The body of a 0.18 kW fan-cooled motor holds a stator 96.1 mm across and 60 mm long, sheds its heat, and carries a terminal box on one side. Measured from the front joint face, the stator starts at 23 mm and the rear shield's face lies at 109 mm; the front flange has a 106 mm bore 3.5 mm deep and four M4 clearance holes on a 120 mm circle, the shield a 93.97 mm spigot 3 mm long and four on 114 mm at 45 degrees to them, while a cowl starts at 99 mm with its sides, curved to a 105.5 mm radius, 64.5 mm from the axis at their middle. The box's 72 x 70 mm lid is centred at 39 mm, its gasket lies 78 mm from the axis with M4 screws at 63 x 61 mm, and the box needs M16 and M20 cable entries, IP55 and an earth terminal. In the box a terminal board stands on two seats 58 mm out from the axis, with M4 screws at 36 mm, 20.5 mm above the axis, and at 52 mm, 20.5 mm below it. A 62 x 41 mm motor plate lies in the upper fins, centred at 59 mm; 20,000 a year.

Fins, box and bearing alignment in one piece point to a die casting. A380 conducts heat well enough, and slides form the side fins and the box.

- Bore: 96 mm for the stator, 94 mm behind it. The 1 mm step stops the stator, and the 94 mm bore takes the shield.
- Wall: 5 mm round the stator.
- Fins: up to eight on a side at 9.6 mm pitch, drafted to 1.7 to 2 mm at the tips, which lie on an arc that stays 0.5 mm inside the cowl.
- Front: a 105.97 mm spigot 3 mm long, with four ears for the screws. The rear screws enter bosses between the fin banks.
- Box: cast on, with a window for the leads, threaded entries on top and a bare machined seat for the earth.

The stator has 0.1 mm of shrink. Aluminium outgrows steel by 96 x 11e-6 = 0.001 mm per degree, so at about 95 °C above assembly the grip is gone. A threaded hole in the box's floor takes a set screw that stops the stator from turning.

The part in CadQuery (millimetres):

```python
"""Motor frame. Z runs along the shaft to the rear, with the front joint face at z = 46; Y is up, and the box points to -X."""

import cadquery as cq
from math import cos, degrees, hypot, radians, sin, tan

STOCK = 0.5
EDGE = 0.5
SLIP = 0.03
THREAD, PITCH, TAP_DEPTH = 4, 0.7, 10
BOND_SEAT = 12
RING_R = 57
JOINT_Z = 46
EAR_CIRCLE, EAR_TIP, EAR_W, EAR_FLANK, EAR_THREAD = 60, 65.5, 9, 30, 8.5
TUBE_R, FRAME_END, COLLAR_T = 53, 155, 6
KNOB_CIRCLE, KNOB_R, KNOB_FLANK = 57, 5, 48
KNOB_L = 8
FINS, FIN_PITCH, FIN_T = 8, 9.6, 3
FIN_ROOT, FIN_TOP, FIN_ARC, FIN_START, FIN_END = 39, 64, 105, 60, 147.5
BOX, BOX_Z, BOX_TOP, BOX_R, BOX_SCREWS = (72, 70), 85, 78, 3, (63, 61)
ENTRY_X, ENTRY_Y, ENTRY_DEPTH = -64, 36.5, 10
ENTRIES = {16: (67, 20), 20: (100, 27)}  # EN 60423 thread: place, seat
PLATE, PLATE_Z, PLATE_START, PLATE_SEAT = (62, 41), 105, 86.7, 1.5
PLATE_R = FIN_ARC - PLATE_SEAT
PLATE_ARC = degrees(PLATE[1] / PLATE_R)
FIN_CENTRE = FIN_TOP - FIN_ARC
REGISTER_D, REGISTER_L = 106, 3
STATOR_D = 96
CORE_Z = 69
CORE_L = 60
SHIELD_D = 94
BOX_WALL = 3
BOX_ROOF = 4
WINDOW, WINDOW_Z, EARTH_AT, EARTH_X = (10, 40), 61, (21.5, 21.5), 58
SET_SCREW_AT = (5, 0)
BOARD_Z = 90
BOARD_X = 63
WELL_DEPTH = 5
BOARD_SCREWS = [(-8, 20.5), (8, -20.5)]
FRAME_SPIGOT = [
    (REGISTER_D - 2 * EDGE, JOINT_Z - REGISTER_L),
    (REGISTER_D - SLIP, JOINT_Z - REGISTER_L + EDGE),
    (REGISTER_D - SLIP, JOINT_Z),
]

BOX_PLANE = cq.Plane((0, 0, BOX_Z), (0, 0, 1), (-1, 0, 0))
UPWARD = cq.Plane((0, 0, 0), (0, 0, 1), (0, 1, 0))
FRAME_JOINT = cq.Plane((0, 0, JOINT_Z), (1, 0, 0), (0, 0, -1))
BOARD_POSTS = [(BOARD_Z - BOX_Z + x, y) for x, y in BOARD_SCREWS]


def circle_of(radius, start=0, count=4):
    return [
        (radius * cos(radians(start + 360 * k / count)), radius * sin(radians(start + 360 * k / count)))
        for k in range(count)
    ]


def corners(wide, high):
    return [(a * wide / 2, b * high / 2) for a, b in ((1, 1), (-1, 1), (-1, -1), (1, -1))]


def about_z(body, angle):
    return body.rotate((0, 0, 0), (0, 0, 1), angle)


def turned(profile):
    """Revolves an outline of (diameter, z) about Z."""
    return cq.Workplane("XZ").polyline([(d / 2, z) for d, z in profile]).close().revolve(360, (0, 0), (0, 1))


def disc(d, z0, z1, at=((0, 0),), angle=0, plane="XY"):
    """Round bosses or holes from z0 to z1."""
    return (
        cq.Workplane(plane)
        .workplane(offset=z0)
        .pushPoints(list(at))
        .circle(d / 2)
        .extrude(z1 - z0, taper=angle)
    )


def block(size, radius, z0, z1, at=(0, 0), angle=0, plane="XY"):
    """A pad or pocket with round corners from z0 to z1."""
    outline = cq.Sketch().rect(*size).vertices().fillet(radius)
    return (
        cq.Workplane(plane)
        .workplane(offset=z0)
        .center(*at)
        .placeSketch(outline)
        .extrude(z1 - z0, taper=angle)
    )


def tapped(plane, at, height=0, depth=TAP_DEPTH):
    """Blind threads into a face, drilled three pitches deeper."""
    thread = disc(THREAD, height, height - depth, at, plane=plane)
    return thread.union(disc(THREAD - PITCH, height, height - depth - 3 * PITCH, at, plane=plane))


def spigot(outline):
    """The waste round a spigot that points to -Z, its end and the face round it."""
    (d, tip), foot = outline[0], outline[-1][1]
    return turned([(d - 20, tip - 2), (d - 20, tip), *outline, (3 * RING_R, foot), (3 * RING_R, tip - 2)])


def eared_ring():
    """The ring with four screw ears where flange and frame meet."""
    root = EAR_W / 2 + 12 * tan(radians(EAR_FLANK))
    ear = (
        cq.Workplane("XY", origin=(0, 0, JOINT_Z - STOCK))
        .polyline([(EAR_TIP - 12, -root), (EAR_TIP, -EAR_W / 2), (EAR_TIP, EAR_W / 2), (EAR_TIP - 12, root)])
        .close()
        .extrude(COLLAR_T + STOCK)
    )
    ring = disc(2 * RING_R, JOINT_Z - STOCK, JOINT_Z + COLLAR_T)
    for turn in (0, 90, 180, 270):
        ring = ring.union(about_z(ear, turn))
    return ring.edges("|Z").fillet(1.5)


def fin_bank(notch=None):
    rows = [((FIN_START + FIN_END) / 2, (k - (FINS - 1) / 2) * FIN_PITCH) for k in range(FINS)]
    bank = (
        cq.Workplane(UPWARD)
        .workplane(offset=FIN_ROOT)
        .pushPoints(rows)
        .rect(FIN_END - FIN_START, FIN_T)
        .extrude(FIN_TOP + 1 - FIN_ROOT, taper=1.5)
        .intersect(disc(2 * FIN_ARC, 0, FRAME_END, [(0, FIN_CENTRE)]))
    )
    if notch is not None:
        bank = bank.cut(notch)
    return bank.edges().filter(lambda e: e.Center().y > TUBE_R and abs(e.tangentAt(0.5).z) > 0.5).fillet(0.5)


def plate_seat():
    """The ramped notch in the upper fins that the motor's plate lies in."""
    outer = (PLATE[0] + 9 * PLATE_SEAT) / 2
    inner = outer - 2 * PLATE_SEAT / tan(radians(30))
    notch = (
        cq.Workplane("XZ")
        .polyline([
            (PLATE_R, PLATE_Z - inner),
            (FIN_ARC + PLATE_SEAT, PLATE_Z - outer),
            (FIN_ARC + PLATE_SEAT, PLATE_Z + outer),
            (PLATE_R, PLATE_Z + inner),
        ])
        .close()
        .revolve(PLATE_ARC + 4, (0, 0), (0, 1))
    )
    return about_z(notch, PLATE_START - 2).translate((0, FIN_CENTRE, 0))


def knob(z0, z1):
    """One of the four screw bosses between the banks of fins."""
    apex = KNOB_CIRCLE + KNOB_R / sin(radians(KNOB_FLANK))
    half = 14 * tan(radians(KNOB_FLANK))
    return (
        cq.Workplane("XY", origin=(0, 0, z0))
        .polyline([(apex, 0), (apex - 14, half), (apex - 14, -half)])
        .close()
        .extrude(z1 - z0)
        .edges(">X")
        .fillet(KNOB_R)
    )


def frame_core(front, rear):
    stator_end = CORE_Z + CORE_L
    return turned([
        (0, front), (STATOR_D + 5, front), (STATOR_D + 4, CORE_Z - 3), (STATOR_D - STOCK, CORE_Z - 1),
        (SHIELD_D + 0.2, stator_end - STOCK), (SHIELD_D - STOCK, stator_end), (SHIELD_D - 2.5 * STOCK, rear), (0, rear),
    ])


def box_room(rear):
    """The hollow of the terminal box, with its window into the tube."""
    long, high = BOX
    mouth = (
        cq.Sketch()
        .rect(long - 2 * BOX_WALL, high - 2 * BOX_ROOF)
        .push(corners(long, high))
        .rect(16.4, 16.4, mode="s")
        .reset()
        .vertices()
        .fillet(1.5)
    )
    return (
        cq.Workplane(BOX_PLANE)
        .workplane(offset=BOX_TOP)
        .placeSketch(mouth)
        .extrude(FIN_ROOT - BOX_TOP, taper=0.8)
        .cut(disc(2 * TUBE_R, 0, rear))
        .union(block(WINDOW, 3, TUBE_R + 1, FIN_ROOT, (WINDOW_Z - BOX_Z, 0), 3, BOX_PLANE))
        .cut(disc(9.5, FIN_ROOT, BOARD_X - WELL_DEPTH, BOARD_POSTS, 1.5, BOX_PLANE))
        .cut(disc(9.5, FIN_ROOT, EARTH_X + STOCK, [EARTH_AT], 1.5, BOX_PLANE))
        # keeps the ear's thread blind
        .cut(block((18, 9.5), 2, FIN_ROOT, EAR_TIP - 1.5, (JOINT_Z + 4 - BOX_Z, 0), 1.5, BOX_PLANE))
    )


def at_fin_root(edge):
    return all(
        abs(hypot(p.x, p.y) - TUBE_R) < 0.01 and abs(p.y) > 1
        for p in (edge.startPoint(), edge.endPoint())
    )


def frame_casting():
    front, rear = JOINT_Z - REGISTER_L - STOCK, FRAME_END + STOCK
    bank = fin_bank()
    casting = disc(2 * TUBE_R, front, rear).union(fin_bank(plate_seat()))
    for turn in (90, 180, 270):
        casting = casting.union(about_z(bank, turn))
    casting = casting.edges().filter(at_fin_root).fillet(0.8)
    casting = casting.union(disc(REGISTER_D + 2 * STOCK, front, JOINT_Z)).union(eared_ring())
    for boss in (knob(JOINT_Z + 2, JOINT_Z + 2 + KNOB_L), knob(FRAME_END - KNOB_L, rear)):
        for turn in (45, 135, 225, 315):
            casting = casting.union(about_z(boss, turn))
    casting = casting.union(block(BOX, BOX_R, BOX_TOP, FIN_ROOT - 2, angle=-0.8, plane=BOX_PLANE))
    for z, d in ENTRIES.values():
        casting = casting.union(disc(d, ENTRY_Y, BOX[1] / 2 - 1, [(z, ENTRY_X)], -5, UPWARD))
    return casting.cut(box_room(rear)).cut(frame_core(front, rear))


front, stator_end = JOINT_Z - REGISTER_L, CORE_Z + CORE_L
bore = turned([
    (0, front), (STATOR_D, front), (STATOR_D, stator_end), (SHIELD_D, stator_end),
    (SHIELD_D, FRAME_END - EDGE), (SHIELD_D + 2 * EDGE, FRAME_END), (0, FRAME_END),
])
frame = (
    frame_casting()
    .cut(spigot(FRAME_SPIGOT))
    .cut(disc(3 * RING_R, FRAME_END, FRAME_END + 2 * STOCK))
    .cut(bore)
    .cut(tapped(FRAME_JOINT, circle_of(EAR_CIRCLE), depth=EAR_THREAD))
    .cut(disc(BOND_SEAT, EARTH_X, BOARD_X, [EARTH_AT], plane=BOX_PLANE))  # bare seat of the earth lug
    .cut(tapped("XY", circle_of(KNOB_CIRCLE, 45), FRAME_END))
)
for height, places in (
    (BOX_TOP, corners(*BOX_SCREWS)),
    (BOARD_X - WELL_DEPTH, BOARD_POSTS),
    (EARTH_X, [EARTH_AT]),
):
    frame = frame.cut(tapped(BOX_PLANE, places, height))
frame = frame.cut(disc(4, FIN_ROOT, BOARD_X, [SET_SCREW_AT], plane=BOX_PLANE))
for thread, (z, _) in ENTRIES.items():
    frame = frame.cut(disc(thread, ENTRY_Y, ENTRY_Y - ENTRY_DEPTH, [(z, ENTRY_X)], plane=UPWARD))

result = frame
```
